This part is the foot of a telepresence robot's mast. It stands on a flat steel plate, in a well 78 mm wide and 100 mm long, and holds an upright tube of 30 mm outside and 27 mm inside diameter, whose lower end is 40 mm above the plate. Four M5 bolts, each tightened to 3 kN on a 15 mm washer, come through the plate at ±28 mm across and ±30 mm along from the tube's axis. The tube has a 4.2 mm hole on its right, 108 mm above the plate, to fix its heading. Leads enter the tube from behind, below its end, and must be tied there. A cover with a 45 mm hole closes round the part 70 to 77 mm above the plate. The worst load is a 39 N fore-and-aft push 1250 mm above the plate. Indoor use; 100 a year.

A hundred a year with a flange, a tall socket and a lead window suits a filament print in ABS, upright and with thick walls. The socket is then bored to 30.3 mm, which leaves 0.15 mm all round for adhesive, and grips 80 mm of tube. An M4 screw in a side boss keys the tube and ends within its wall, clear of the leads.

The window for the leads weakens the back, so two 6 mm webs stand beside it. At its top they are 49 mm deep. Alone they take the 47 N m there at 47,000/(2 × 6 × 49²/6) = 9.8 MPa. Above them the socket is 44 mm across, which passes the cover's hole.

The 8 mm flange has 8 mm holes for brass sleeves of its own thickness. The bolts' 3 kN goes through metal, and the plastic can't creep loose. A small saddle behind the window takes the cable tie.

The part in CadQuery (millimetres):

```python
"""Mast socket. Bonded to the lower tube: its four bolts free the whole mast.
Z counts from the floor, with the plate's top at 86; the tube's axis stands at X 0, Y 50, and the back is toward +Y"""

import cadquery as cq

SIDES = (-1, 1)
CLEAR = {2: 2.4, 2.5: 2.9, 3: 3.4, 4: 4.5, 5: 5.5, 8: 8.5}
INSERT_LENGTH = {3: 6, 4: 8}
TIE_LOOP = (18, 8)
SADDLE_W = 16
FRAME_TOP = 156
PLATE_Z, PLATE_T = 80, 6
PLATE_TOP = PLATE_Z + PLATE_T
MAST_Y = 50
SOCKET_BORE = 30.3
HARNESS_BORE = 25
SOCKET_D = 44
SOCKET_FLANGE = (74, 78, 8)
SOCKET_TOP = 206
SOCKET_SLEEVE = (8, CLEAR[5], SOCKET_FLANGE[2])  # one round each bolt in the flange, so that its 3 kN, at 3 N m, passes through metal only
SOCKET_HOLES = [(s * 28, MAST_Y + y) for s in SIDES for y in (-30, 30)]
LOWER_TUBE = (126, 776)
SOCKET_KEY, KEY_HEAD = 194, 23.6
SADDLE_Y, SADDLE_Z = 79, 106


def rod(d, z0, z1):
    """A cylinder on the mast's axis from z0 to z1."""
    return cq.Workplane("XY", origin=(0, MAST_Y, z0)).circle(d / 2).extrude(z1 - z0)


def block(x0, x1, y0, y1, z0, z1):
    return cq.Workplane("XY", origin=(x0, y0, z0)).box(x1 - x0, y1 - y0, z1 - z0, centered=False)


flange_top = PLATE_TOP + SOCKET_FLANGE[2]
socket = (
    cq.Workplane("XY", origin=(0, MAST_Y, PLATE_TOP))
    .box(*SOCKET_FLANGE, centered=(True, True, False))
    .edges("|Z")
    .fillet(6)
    .union(rod(SOCKET_D, flange_top, SOCKET_TOP))
)
web = [(MAST_Y - 38, flange_top), (MAST_Y + 38, flange_top), (MAST_Y + 10, FRAME_TOP - 4), (MAST_Y - 10, FRAME_TOP - 4)]
for s in SIDES:
    socket = socket.union(cq.Workplane("YZ", origin=(s * 16, 0, 0)).polyline(web).close().extrude(3, both=True))
socket = socket.union(cq.Workplane("YZ", origin=(0, MAST_Y, SOCKET_KEY)).circle(12 / 2).extrude(KEY_HEAD))

socket = (
    socket.cut(rod(SOCKET_BORE, LOWER_TUBE[0], SOCKET_TOP))
    .faces(">Z")
    .edges(cq.selectors.RadiusNthSelector(0))
    .chamfer(1)
    .cut(rod(HARNESS_BORE, flange_top, LOWER_TUBE[0]))
    .cut(block(-12, 12, MAST_Y, MAST_Y + SOCKET_D, flange_top, LOWER_TUBE[0] - 4))
)

# saddle for the harness tie
socket = socket.union(
    block(-SADDLE_W / 2, SADDLE_W / 2, SADDLE_Y - 5.5, SADDLE_Y + 5.5, flange_top, SADDLE_Z)
).cut(
    block(-SADDLE_W / 2, SADDLE_W / 2, SADDLE_Y - 2.5, SADDLE_Y + 2.5, SADDLE_Z - TIE_LOOP[1], SADDLE_Z - TIE_LOOP[1] / 2)
)

# A bonded tube is clocked and kept by an M4 screw, whose tip ends within the tube's wall and leaves the bore to the harness.
key_hole = (
    cq.Workplane("YZ", origin=(KEY_HEAD, MAST_Y, SOCKET_KEY))
    .circle((4 + 1) / 2)
    .extrude(-(INSERT_LENGTH[4] + 1.5))
)
sleeve_holes = (
    cq.Workplane("XY", origin=(0, 0, PLATE_TOP))
    .pushPoints(SOCKET_HOLES)
    .circle(SOCKET_SLEEVE[0] / 2)
    .extrude(SOCKET_SLEEVE[2])
)

result = socket.cut(key_hole).cut(sleeve_holes)
```
